- Job: the front band of a robotic mower's body. It meets trees and walls first and passes the knock to the body, up to 200 N at any point.
- Datum: middle of the drive axle, on the ground.
- Outer face continues the body's nose: 181 mm ahead at the middle, 177 at 62 to the side, 165 at 118.
- It fills a notch in the body whose top is 118 high and 272 wide, and whose sides spread to 305 at 64 high. Nothing may hang below 64, where the charging fingers pass.
- Two body posts end 114.7 high, at ±40 and 143 ahead, each with a pilot hole for a 4.2 mm screw from below.
- Six upright body ribs, at ±22, ±76 and ±122, stand 3.8 behind the outer face at the top and about 5 at 76 high. Each ends in a tongue 1.6 thick and 6.5 long, starting 2.5 behind the rib's front at the top (2.05 at the foot, as the front leans back), from 76 down to 68 high.
- Sun, frost, scraping; 100,000 a year.

A band that is hit daily should give and spring back, so I choose PP over a harder, more brittle plastic. It has to be an impact copolymer with UV stabiliser: plain PP turns brittle near 0 °C and in the sun. It is moulded and drawn to the front.

- **Wall:** 3.5 mm, which leaves 0.3 mm to the six ribs at the top and about 1.5 at their feet. A knock near the top closes that gap and goes straight into the body, not through the screws. Low down, a plain wall with snug slots would fail to do so: the slots would push on the ribs' tongues while the wall is still 1.4 mm from the ribs' feet. 200 N on one tongue, 3 mm below its root (1.77 thick with draft), gives 200 x 3 / (1.77 x 6.5² / 6) = 48 MPa, about where the body's ASA yields, and knocks come daily. So the wall has a pad at each rib, 6 mm wide and from 76 to 86 high, that leaves 0.3 to 0.4 mm to the rib, and each slot starts 1 mm ahead of its tongue. The tongues take only pulls. The outer pads thicken the wall by up to 2.5 mm, so a faint sink may show in front of them. But the ribs hang 43 mm free, and a low knock bends them from their feet: at 100 high a rib at ±122 is 2.27 thick and 16.9 deep, and 200 x 24 / (2.27 x 16.9² / 6) = 44 MPa, hardly better than the tongue. Those at ±76 see 41 MPa, the deeper ones at ±22 only 31. So I ask the body's designer for a second rib, without a tongue, 8 mm outside each of the outer four: at ±84 and ±130, down to 76 high, as thick and as deep as its neighbour, and its front too 3.8 behind the outer face at the top. The ribs hang from the shoulder of the body's wall. The deck, which stiffens that shoulder from behind, ends at ±126 and must reach ±134 behind the last two. The band has a pad for each of these four as well. The wall bends a little between two such ribs, so the one that is struck takes up to 0.6 of the knock: 0.6 x 44 = 26 MPa. Without the second ribs it stays at 44.
- **Top:** two level shelves take the screws through 4.6 mm holes.
- **Lower edge:** screws alone would let it be pulled forward by a snag. Six tabs, 12 mm wide, have slots that slip over the ribs' tongues from below. The slots are snug behind the tongues, where a pull bears, and 1 mm free in front.
- **Heat:** sideways each slot is 2.8 mm wide for a 1.6 mm tongue, 0.6 mm free each way. The outer tabs sit 82 mm from a screw; 82 x 0.00013 x 40 K = 0.43 mm of growth, so the band doesn't buckle in the sun.
- **Draft:** shelves, tabs and pads thicken toward the front, so that the core pulls out. The two screw holes and six slots lie across that draw: pins on a slide above and on one below form them, and must withdraw before the core does.

The model, in CadQuery:

```python
"""Bumper."""

import math
import cadquery as cq

SHELL_WALL = 3.5
DRAFT, FINE = math.tan(math.radians(1)), math.tan(math.radians(0.6))
SIDES = (1, -1)
PLAN = [
    (0, -168, 0, -151, 13),
    (60, -164, 58, -147, 13),
    (115, -153, 109, -136, 12),
    (157, -140, 147, -125, 8),
    (180, -115, 168, -103, 2),
    (189, -68, 177, -62, 0),
    (193, 0, 179, 0, 0),
    (192, 70, 178, 67, 0),
    (187, 138, 173, 134, 0),
    (176, 206, 162, 201, 0),
    (157, 275, 141, 266, 0),
    (128, 334, 111, 319, 0),
    (89, 372, 76, 349, 0),
    (46, 390, 39, 364, 0),
    (0, 395, 0, 368, 0),
]
LEDGE_Z = 160
SHOULDER_DROP = 18
NOSE_Z = (138, 120)
BUMPER = dict(top=136, foot=158, z0=46, z1=118, hem=64)
BUMPER_SCREW, BUMPER_SHELF_Z = (40, -143), 113.5
CLEAR_D = 4.6
BUMPER_RIBS, BUMPER_RIB_Z = [(22, -148), (76, -147), (122, -137)], 76  # x, and y of the back edge
TENON, TENON_Z, BUMPER_TAB_Z, BUMPER_TAB_W = (2.5, 9), 68, 73, 12  # the tongue at each rib's foot: from and to, behind rib_front, and its lower end; then the tabs' height and width
TENON_FREE = 1  # room in front of each tongue, so that a knock closes the pads' gap first
BUMPER_PADS_X, BUMPER_PAD = (22, 76, 84, 122, 130), (6, 10, 0.05)  # one for each rib, with the second ribs at 84 and 130; width, height, and how far its back lies behind rib_front
SHELF_DRAFT, SHELF_LEAD = math.tan(math.radians(0.55)), 8


def ring(points, parts=8):
    """A closed smooth wire through points that stand at even steps."""
    count, edges = len(points), []
    at = lambda i: points[i % count]
    way = lambda i: ((at(i + 1) - at(i - 1)) * 8 - at(i + 2) + at(i - 2)) * (1 / 12)
    cuts = [round((k + 0.5) * count / parts) for k in range(parts + 1)]
    for a, b in zip(cuts, cuts[1:]):
        edges.append(
            cq.Edge.makeSpline(
                [at(i) for i in range(a, b + 1)],
                tangents=[way(a), way(b)],
                parameters=[float(k) for k in range(b - a + 1)],
                scale=False,
            )
        )
    return cq.Wire.assembleEdges(edges)


def stations(steps=4):
    """PLAN all round the body, on a cubic spline, with the wall's outward normal added to each row."""
    rows = PLAN + [(-r[0], r[1], -r[2], *r[3:]) for r in PLAN[-2:0:-1]]
    count, poles = len(rows), [list(r) for r in rows]
    for _ in range(40):
        poles = [[(6 * v - a - b) / 4 for v, a, b in zip(rows[i], poles[i - 1], poles[(i + 1) % count])] for i in range(count)]
    out = []
    for i in range(count):
        near = [poles[(i + k) % count] for k in (-1, 0, 1, 2)]
        for t in (k / steps for k in range(steps)):
            weights = ((1 - t) ** 3, 3 * t**3 - 6 * t * t + 4, -3 * t**3 + 3 * t * t + 3 * t + 1, t**3)
            slopes = (-((1 - t) ** 2), 3 * t * t - 4 * t, -3 * t * t + 2 * t + 1, t * t)
            dx, dy = (sum(w * p[k] for w, p in zip(slopes, near)) for k in (0, 1))
            row = [sum(w * p[k] for w, p in zip(weights, near)) / 6 for k in range(5)]
            out.append((*row, dy / math.hypot(dx, dy), -dx / math.hypot(dx, dy)))
    return out


def wall_ring(z, depth=0.0):
    """The body's wall at height z, depth behind its outside."""
    t = min(max((NOSE_Z[0] - z) / (NOSE_Z[0] - NOSE_Z[1]), 0), 1)
    out = lambda nose: (LEDGE_Z - SHOULDER_DROP - z) * DRAFT + nose * t * t * (3 - 2 * t) - depth * math.hypot(1, nose * 6 * t * (1 - t) / (NOSE_Z[0] - NOSE_Z[1]))
    return [cq.Vector(x + nx * out(nose), y + ny * out(nose), z) for x, y, _, _, nose, nx, ny in stations()]


def skin(z0, z1, depth=0.0):
    """The solid inside the body's wall from z0 to z1, depth behind its outside."""
    rings = [ring(wall_ring(z, depth)) for z in (z0, z1)]
    return cq.Workplane(obj=cq.Solid.makeLoft(rings, True))


def flare(x, z, wide, high, y0, y1, draft):
    """A block round (x, z) that widens on all sides by draft on its way from y0 forward to y1."""
    grow = draft * (y0 - y1)
    return (
        cq.Workplane("XZ", origin=(x, y0, z))
        .rect(wide, high)
        .workplane(offset=y0 - y1)
        .rect(wide + 2 * grow, high + 2 * grow)
        .loft(ruled=True)
    )


def bumper_outline(grow):
    """The bumper seen from the front, with its sides moved out by grow."""
    slope = (BUMPER["foot"] - BUMPER["top"]) / (BUMPER["z1"] - BUMPER["z0"])
    low, high = BUMPER["hem"] - grow, BUMPER["z1"] + grow
    foot, top = (BUMPER["top"] + slope * (BUMPER["z1"] - z) + grow * math.hypot(1, slope) for z in (low, high))
    points = [(foot, low), (top, high), (-top, high), (-foot, low), (foot, low)]
    return cq.Sketch().polygon(points).vertices(">Y").fillet(10 + grow).reset()


def bumper_edge():
    back, front = 100, 190
    return (
        cq.Workplane("XZ", origin=(0, -back, 0))
        .placeSketch(
            bumper_outline(-1.2),
            bumper_outline(-1.2 + FINE * (front - back)).moved(cq.Location(cq.Vector(0, 0, front - back))),
        )
        .loft(ruled=True)
    )


def shelf(x, wide, y0, y1, z):
    """A level ledge round height z that thickens from y0 to y1, for draft."""
    return flare(x, z, wide, 2.1, y0, y1, SHELF_DRAFT)


def rib_front(x):
    """The y of the front of the body's rib at x, at the rib's top, 0.3 behind the bumper's wall."""
    line, edge = wall_ring(BUMPER["z1"], SHELL_WALL + 0.3), abs(x) + 1.3
    a, b = next((a, b) for a, b in zip(line, line[1:]) if b.x > edge)
    return a.y + (b.y - a.y) * (edge - a.x) / (b.x - a.x)


def mortise(x, z0, z1):
    """The slot that takes the tenon of the rib at x: snug behind it, with room in front for knocks, and sideways for the bumper to grow in the sun."""
    return (
        cq.Workplane("XY")
        .box(2.8, TENON[1] - TENON[0] + TENON_FREE, z1 - z0, centered=(True, False, False))
        .translate((x, rib_front(x) + TENON[0] - TENON_FREE, z0))
    )


def rib_pad(x):
    """The pad that takes a low knock into the foot of the rib at x; the rib leans back, which leaves 0.3 at the pad's top and 0.4 at its foot."""
    wide, high, back = BUMPER_PAD
    return flare(x, BUMPER_RIB_Z + high / 2, wide, high, rib_front(x) + back, -200, FINE)


def make_bumper():
    """It hangs on two screws, and six tabs hold its hem on the body's ribs."""
    x, y = BUMPER_SCREW
    z0, z1 = BUMPER["hem"] - 4, BUMPER["z1"] + 1
    bumper = skin(z0, z1).intersect(bumper_edge()).cut(skin(z0, z1, SHELL_WALL))
    inside = skin(BUMPER["hem"] - 6, NOSE_Z[1], SHELL_WALL / 2)
    for s in SIDES:
        bumper = bumper.union(inside.intersect(shelf(s * x, 2 * SHELF_LEAD, y + SHELF_LEAD, -200, BUMPER_SHELF_Z)))
    ribs = [s * at for at, _ in BUMPER_RIBS for s in SIDES]
    for at in ribs:
        bumper = bumper.union(inside.intersect(shelf(at, BUMPER_TAB_W, rib_front(at) + TENON[1] + 5, -200, BUMPER_TAB_Z)))
    for at in BUMPER_PADS_X:
        for s in SIDES:
            bumper = bumper.union(inside.intersect(rib_pad(s * at)))
    screws = (
        cq.Workplane("XY", origin=(0, 0, 105))
        .pushPoints([(s * x, y) for s in SIDES])
        .circle(CLEAR_D / 2)
        .extrude(15)
    )
    bumper = bumper.cut(screws)
    for at in ribs:
        bumper = bumper.cut(mortise(at, TENON_Z, BUMPER_RIB_Z))
    return bumper


result = make_bumper()
```
